- Sets the zero of one air-gauge circuit by throttling a vent. The operator turns it from outside the box, by fingers or screwdriver.
- Needed opening: about 0.5 mm², adjustable down to shut. A change of 0.005 mm² is 1 µm of measured diameter, and must be easy to set.
- Datum: rear face of the air block, depths inwards. An M4 × 0.5 thread runs 9.5 mm in; the vent's reamed 2 mm bore begins at 13.4 mm.
- The box's wall, 8 mm thick, lies on that face, with an 11 mm hole round the needle.
- A spring, 6.7 mm outside and 5.3 mm inside, stands on the face round the needle. It pushes outwards with 9 N when 11 mm long.
- 120 a year; coolant on the outside.

Fine setting comes from a slender cone on a fine thread. The cone grows 1 mm in 20, from 1.7 to 2.1 mm over 8 mm. One turn moves it 0.5 mm and changes its diameter by 0.025 mm, so the opening changes by π/2 × 1.83 × 0.025 = 0.072 mm². That is 14 µm, and 1 µm takes 25 degrees.

The needle is 27 mm long under its knob. With the spring at 11 mm, the cone reaches 2.6 mm past the bore's mouth and leaves 0.5 mm² open. It shuts 6.8 turns further in. Screwed home hard, so slender a cone can jam, so it should be stopped by feel.

The 10 mm knob then stands 3 mm clear of the wall, and passes into the 11 mm hole as the needle closes. It has a 1 mm slot. Cone, thread and knob are turned in one chucking from 303, which stands the coolant.

The model, in FreeCAD:

```python
"""Zero needle. Throttles a reference vent. Origin: under its knob"""

import FreeCAD as App
import Part
from FreeCAD import Vector

LEAD_IN = 0.3  # chamfer at hole mouths and spigot ends
THREADS = {"M3": (3, 0.5, 2.5), "M4": (4, 0.7, 3.3), "M4x0.5": (4, 0.5, 3.5), "M5": (5, 0.8, 4.2),
           "G1/8": (9.73, 0.907, 8.8), "M16x1.5": (16, 1.5, 14.5)}  # major diameter, pitch, tap drill
DRIVE_SLOT_W, DRIVE_SLOT_DEPTH = 1, 1
KNOB_D, KNOB_H = 10, 6  # knurled; it stands out of the rear wall
NEEDLE_SHANK_L = 17.5
NEEDLE_NECK_D = 2.4
NEEDLE_NECK_L = 1.5
NEEDLE_TIP_D, NEEDLE_TAPER, NEEDLE_CONE_L = 1.7, 1 / 20, 8  # a turn opens 0.072 mm2, which is 14 um of diameter, or 25 degrees a um
NEEDLE_CONE_D = NEEDLE_TIP_D + NEEDLE_TAPER * NEEDLE_CONE_L
NEEDLE_L = NEEDLE_SHANK_L + NEEDLE_NECK_L + NEEDLE_CONE_L


def half_section(points):
    """The face of a turned piece, from its corners as (radius, z)."""
    corners = [Vector(x, 0, z) for x, z in points]
    return Part.Face(Part.makePolygon(corners + corners[:1]))


r, neck_r = THREADS["M4x0.5"][0] / 2, NEEDLE_NECK_D / 2
knob = Part.makeCylinder(KNOB_D / 2, KNOB_H)
knob = knob.makeChamfer(LEAD_IN, [e for e in knob.Edges if isinstance(e.Curve, Part.Circle)])
shank = half_section([
    (0, 0), (r, 0), (r, r - neck_r - NEEDLE_SHANK_L), (neck_r, -NEEDLE_SHANK_L), (neck_r, LEAD_IN - NEEDLE_SHANK_L - NEEDLE_NECK_L),
    (NEEDLE_CONE_D / 2, NEEDLE_CONE_L - NEEDLE_L), (NEEDLE_TIP_D / 2, -NEEDLE_L), (0, -NEEDLE_L)
]).revolve(Vector(0, 0, 0), Vector(0, 0, 1), 360)
needle = knob.fuse(shank).removeSplitter()
needle = needle.cut(Part.makeBox(2 * KNOB_D, DRIVE_SLOT_W, DRIVE_SLOT_DEPTH,
                                 Vector(-KNOB_D, -DRIVE_SLOT_W / 2, KNOB_H - DRIVE_SLOT_DEPTH)))

result = needle
Part.show(result)
```
